Please design the end plate through which a welding positioner's cradle is tilted. A toothed half-wheel bolts to its outer face and a trunnion is welded into it; both are centred on the tilt axis, our datum.

The trunnion has a 45 mm spigot, which stands 8 mm out of the plate's inner face for its weld, and a 55 mm collar. The half-wheel covers the lower half only and is 25 mm thick; its bore clears the collar by just 0.3 mm, so no weld can go there. Four M12 x 45 screws hold it at 80 mm radius, at 30, 70, 110 and 150 degrees below the horizontal, with two 10 mm dowels on the same radius at 50 and 130. In a jam it passes 1,820 N m, from a pinion that meets it at 171 mm radius, anywhere from 47.5 to 137.5 degrees below the horizontal.

Above, the plate meets the underside of a deck at +31. Side webs stand 270 mm apart and reach down to -9; a 5 mm floor plate arrives between -4 and +1. All these are welded on, and the half-wheel must afterwards run true to the trunnion. 200 a year.

The screws and dowels settle the thickness. An M12 x 45 through a 25 mm wheel leaves 20 mm, so the plate is 20 thick and threaded right through. The dowels take the jam, reckoned without the screws' grip: 1,820 / 0.171 = 10.6 kN at the teeth, or 11.3 along their 20 degree line of pressure. Both dowels lie below the axis, 103 mm apart, and nothing holds the wheel at its centre. At the end of the tilt the force passes 178 mm from the farther dowel, so the nearer one bears 11.3 x 178 / 103 = 19.5 kN, which is 250 MPa of shear on 10 mm. A soft pin can yield at that: the dowels must be hardened ones, to ISO 8734.

The plate fills the 270 mm between the webs and runs 5 mm below them for a weld. From there it tapers to a foot 120 mm wide at -105, which surrounds the lower screws.

Welding will pull it out of true, so the wheel's seat, threads and dowel holes are machined on the finished cradle. By then the trunnion is in the way of the cutter. I therefore sink a 120 mm circle 1 mm deep around it: the collar sits in there, and the face outside can be milled freely. The blank is laser-cut from 22 mm S355, which leaves 2 mm to mill off the outer face. The 45 mm bore and the circle, at first 3 mm deep, are machined while it is loose.

The model, in FreeCAD:

```python
"""Cradle near end."""

import math
import FreeCAD as App
import Part
from FreeCAD import Vector

TRUNNION_SPIGOT = 45
COLLAR_SEAT_D = 120
COLLAR_SEAT_DEEP = 1
SECTOR_BOLT_R = 80
SECTOR_BOLTS = (-30, -70, -110, -150)
SECTOR_DOWELS = (-50, -130)
CRADLE_W = 290
CRADLE_FOOT = -9
DECK_H = 31
WEB_T = 10
WELD_STEP = 5
NEAR_END_T = 20
NEAR_END_FOOT = (60, -105)
DOWEL_GRIP = 0.02


def polar(r, angle):
    return r * math.cos(math.radians(angle)), r * math.sin(math.radians(angle))


SECTOR_SCREWS = [polar(SECTOR_BOLT_R, a) for a in SECTOR_BOLTS]
SECTOR_PINS = [polar(SECTOR_BOLT_R, a) for a in SECTOR_DOWELS]
INSIDE_W = CRADLE_W - 2 * WEB_T


def holes(piece, points, d, z=0, depth=None):
    """Holes along z in the piece: through, or so deep under z."""
    bottom, height = (z - depth, depth) if depth else (-500, 1000)
    return piece.cut([Part.makeCylinder(d / 2, height, Vector(x, y, bottom)) for x, y in points])


def lead_in(piece, at, d, z, size=0.5):
    """A 45 degree chamfer at a bore's mouth."""
    return piece.cut(Part.makeCone(d / 2, d / 2 + size, size, Vector(*at, z - size)))


def end_plate(wide, top, side, foot, thick):
    w, (x, low) = wide / 2, foot
    corners = [(-w, top), (-w, side), (-x, low), (x, low), (w, side), (w, top)]
    points = [Vector(px, py, 0) for px, py in corners]
    plate = Part.Face(Part.makePolygon(points + points[:1])).extrude(Vector(0, 0, thick))
    # the upright edges at the two foot corners
    foot_edges = [e for e in plate.Edges
                  if abs(e.CenterOfMass.y - low) < 0.01 and abs(e.CenterOfMass.z - thick / 2) < 0.01]
    return plate.makeFillet(20, foot_edges)


end = end_plate(INSIDE_W, DECK_H, CRADLE_FOOT - WELD_STEP, NEAR_END_FOOT, NEAR_END_T)
end = holes(end, [(0, 0)], TRUNNION_SPIGOT)
end = holes(end, [(0, 0)], COLLAR_SEAT_D, NEAR_END_T, COLLAR_SEAT_DEEP)
end = lead_in(end, (0, 0), TRUNNION_SPIGOT, NEAR_END_T - COLLAR_SEAT_DEEP)
end = holes(end, SECTOR_SCREWS, 12)
end = holes(end, SECTOR_PINS, 10 - DOWEL_GRIP)

result = end.removeSplitter()
Part.show(result)
```
